- The front end of an air-filled underwater gripper. A 9.94 mm rod slides through it by 13.5 mm to work the jaws.
- Datum: its front face, where the jaws' yoke is held by four M3 screws at ±13 and ±7 mm. Distances run backward.
- Body tube: 40 mm outside, its end face at 14. Inside it has a 37 mm seat for 7 mm, then an M36 x 1 thread to 16.5 mm depth.
- The bearing carrier has an M30 x 1 inner thread; its front face is at 30.
- A 15 mm nut on the rod moves from 38 to 24.5. It must stop there on a soft washer, 15 mm across and 3 mm thick.
- Rod force: 690 N either way. Outside pressure: 1.0 MPa, with silt.
- 300 a year.

The nose has to seal, guide the rod and pass 690 N from the yoke to the bearing, all on one axis. It is therefore one turned piece, with the threads, the seal land and the rod's bore cut in one chucking. The 6061 is hard anodised, because the rod runs directly in it; the bore's 10 mm is its size after anodising, 0.06 mm over the rod.

The rod's guide is 21.5 mm long, with two O-rings of 1.5 mm cord at 5 and 10 mm; the front one keeps silt from the second. Behind it a 16 mm pocket, 16.5 mm deep, holds exactly the stroke of 13.5 mm and the 3 mm washer, so its floor is the end stop.

Outside, an O-ring on a 36.9 mm land seals the tube ahead of the M36 thread, which stays dry. A shorter M30 thread at the rear takes the carrier against a step. The front flares to 46 mm to give the yoke a broad seat. Each yoke screw carries at most 690 / 4 = 173 N from the rod.

The model, in build123d:

```python
"""Gripper nose. The front face, the brief's datum, lies at z = -28; z runs forward, so a distance d behind that face is at z = -28 - d."""

from build123d import *

GRIP_R = 20
STROKE = 13.5
YOKE_V = (-28, -21.5)
YOKE_SCREWS = (13, 7)
BUFFER, BUFFER_ROOM = (15, 3, 10.5), 16  # outside, thickness and bore of the washer that the nut stops on; the width of its pocket
NOSE_V, NOSE_SHOULDER_V, NOSE_FLARE_R = -66, -42, 23
GRIP_SEAT_R = 18.5
GRIP_THREAD = 36
PUSH_ROD_D = 10  # the rod's nominal size, to which its bore is finished; the rod itself is 9.94
ROD_SEALS = (5, 10)
CARRIER_THREAD = 30
CARRIER_V = (-128.7, -58)
CORE = {2: 1.6, 2.5: 2.05, 3: 2.5, 4: 3.3, 5: 4.2, 6: 5, 8: 6.8}  # tap drills
Z = Vector(0, 0, 1)


def corners(width, height, x=0):
    return [(x + a * width / 2, b * height / 2) for a in (-1, 1) for b in (-1, 1)]


def half_section(points, grooves=()):
    """The section of a round piece: (r, z) corners, a list for a curve; grooves are (r0, r1, middle z, width)."""
    with BuildSketch(Plane.XZ) as s:
        with BuildLine():
            at = points[0]
            for p in [*points[1:], points[0]]:
                if isinstance(p, list):
                    ThreePointArc(at, *p)
                elif p != at:
                    Line(at, p)
                at = p[-1] if isinstance(p, list) else p
        make_face()
        for r0, r1, z, width in grooves:
            with Locations(((r0 + r1) / 2, z)):
                Rectangle(abs(r1 - r0), width, mode=Mode.SUBTRACT)
    return s.sketch


def drilled(at, along, d, depth, thread=0, thread_depth=0):
    """What a drill takes out, with its point, and the thread in its mouth."""
    mouth = [(thread / 2, 0), (thread / 2, thread_depth), (d / 2, thread_depth)] if thread else [(d / 2, 0)]
    with BuildPart(mode=Mode.PRIVATE) as p:
        revolve(half_section([(0, 0), *mouth, (d / 2, depth), (0, depth + 0.3 * d)]), Axis.Z)
    return Plane(at, z_dir=along).location * p.part


def tapped(at, along, thread, depth):
    return drilled(at, along, CORE[thread], depth + 1 + thread / 4, thread, depth)


def groove(bore_r, cord, z):
    """A piston groove for an O-ring that is squeezed by a fifth."""
    return bore_r - 0.8 * cord, bore_r + 1, z, round(1.35 * cord, 1)


def threaded_spigot(shoulder, seat_r, thread, length=14):
    """From its tip to the shoulder: a fine thread, then the land of an O-ring."""
    r = thread / 2
    return [(r - 0.7, shoulder - length), (r, shoulder - length + 0.7), (r, shoulder - 6.5), (seat_r - 0.05, shoulder - 6), (seat_r - 0.05, shoulder)]


def spigot_grooves(shoulder, seat_r, thread):
    return [groove(seat_r, 1.5, shoulder - 3), (thread / 2 - 0.8, thread / 2 + 1, shoulder - 7.5, 2)]


NOSE_OUTSIDE = [(CARRIER_THREAD / 2 - 0.7, NOSE_V), (CARRIER_THREAD / 2, NOSE_V + 0.7), (CARRIER_THREAD / 2, CARRIER_V[1]), *threaded_spigot(NOSE_SHOULDER_V, GRIP_SEAT_R, GRIP_THREAD, 16),
                (GRIP_R, NOSE_SHOULDER_V), (GRIP_R, -38), (NOSE_FLARE_R, -30), (NOSE_FLARE_R, YOKE_V[0] - 1), (NOSE_FLARE_R - 1, YOKE_V[0])]
NOSE_FLOOR_V = NOSE_V + STROKE + BUFFER[1]
NOSE_BORE = [(BUFFER_ROOM / 2 + 0.5, NOSE_V), (BUFFER_ROOM / 2, NOSE_V + 0.5), (BUFFER_ROOM / 2, NOSE_FLOOR_V), (PUSH_ROD_D / 2 + 0.4, NOSE_FLOOR_V), (PUSH_ROD_D / 2, NOSE_FLOOR_V + 0.4), (PUSH_ROD_D / 2, YOKE_V[0])]
NOSE_GROOVES = [*spigot_grooves(NOSE_SHOULDER_V, GRIP_SEAT_R, GRIP_THREAD), (CARRIER_THREAD / 2 - 0.8, CARRIER_THREAD / 2 + 1, CARRIER_V[1] - 1, 2)]
ROD_SEAL_GROOVES = [(PUSH_ROD_D / 2 + 1.2, PUSH_ROD_D / 2 - 1, YOKE_V[0] - z, 2) for z in ROD_SEALS]
NOSE_TAPS = corners(*[2 * a for a in YOKE_SCREWS])

with BuildPart() as p:
    revolve(half_section(NOSE_OUTSIDE + NOSE_BORE[::-1], NOSE_GROOVES + ROD_SEAL_GROOVES), Axis.Z)
    add([tapped((x, y, YOKE_V[0]), -Z, 3, 7) for x, y in NOSE_TAPS], mode=Mode.SUBTRACT)

result = p.part
```
